- Brake lining between a steel shoe and an aluminium drum in a belt tensioner. It damps the swing of an arm at each firing stroke.
- Datum: pivot axis and the shoe's lower face.
- Shoe: outside radius 32 mm, 11 mm high, from 62° to about 200°. It has three dovetail grooves, 6 mm wide and 0.8 mm deep, at 90°, 135° and 180°.
- Drum: radius 34.6 mm at its mouth, 1 mm above the datum, narrowing upward by 2°.
- Thrust: 1,100 N toward 137°, with peaks of 1,800 N at engine strokes and 2,100 N at full swing.
- Runs dry, at up to 100 °C; friction should be low and steady.
- Yearly need: 30,000.

The lining must rub dry on aluminium without scoring it, so I use heat-stabilised polyamide 66 with 3% PTFE, injection-moulded straight onto the shoe. It fills the three dovetails and needs no glue. The gate lies off the rubbing face.

The pad spans 80° to 196°, so its middle is at 138°, within 1° of the thrust, and the pressure spreads to both ends. Its chord is 58 mm, and 10 mm of its height lies inside the drum. That gives 1,100/(58 x 10) = 1.9 MPa, 3.1 MPa at engine strokes and 3.6 MPa at full swing.

The outer face leans 2° like the drum, so it bears over the full 10 mm from the start, and the same lean serves as mould draft. Thickness runs from 2.6 mm at the drum's mouth to 2.3 mm at the top. Wear and friction at 100 °C are to be tested.

The model, in FreeCAD:

```python
"""Friction pad."""

from math import cos, radians, sin, tan

import FreeCAD as App
import Part
from FreeCAD import Vector

DRAFT = 2
SLOPE = tan(radians(DRAFT))
RIM = 2.5
TRACK_R = 34.6
DECK = 1.5
SHOE_R = 32
SHOE_H = 11
PAD, KEYS, KEY_W, KEY_H = (80, 196), (90, 135, 180), 6, 0.8  # the pad is centred on the thrust, within 1 degree


def polar(r, angle):
    return Vector(r * cos(radians(angle)), r * sin(radians(angle)), 0)


def sector(r0, r1, a0, a1, height):
    """A piece of a ring between two radii and two angles, its outside and ends narrowing upward."""
    ring = Part.makeCone(r1, r1 - height * SLOPE, height).cut(Part.makeCylinder(r0, height))
    middle = (a0 + a1) / 2
    outline = Part.makePolygon(
        [Vector(0, 0, 0), polar(2 * r1, a0), polar(2 * r1, middle), polar(2 * r1, a1), Vector(0, 0, 0)]
    )
    # leaning the wedge along its middle line drafts both ends alike
    lean = polar(height * SLOPE / sin(radians((a1 - a0) / 2)), middle)
    wedge = Part.Face(outline).extrude(lean + Vector(0, 0, height))
    return ring.common(wedge)


def dovetails():
    """The keys that tie the pad to the shoe."""
    inner, outer, wide = SHOE_R - KEY_H, SHOE_R + 1, KEY_W / 2
    outline = Part.makePolygon(
        [
            Vector(inner, wide, 0),
            Vector(inner, -wide, 0),
            Vector(outer, 0.8 - wide, 0),
            Vector(outer, wide - 0.8, 0),
            Vector(inner, wide, 0),
        ]
    )
    key = Part.Face(outline).extrude(Vector(0, 0, SHOE_H))
    upright = [e for e in key.Edges if abs(e.tangentAt(e.FirstParameter).z) > 0.99]
    key = key.makeFillet(0.4, upright)
    return [key.rotated(Vector(0, 0, 0), Vector(0, 0, 1), angle) for angle in KEYS]


pad = sector(SHOE_R, TRACK_R + (RIM - DECK) * SLOPE, *PAD, SHOE_H)
pad = pad.multiFuse(dovetails()).removeSplitter()

result = pad
Part.show(result)
```
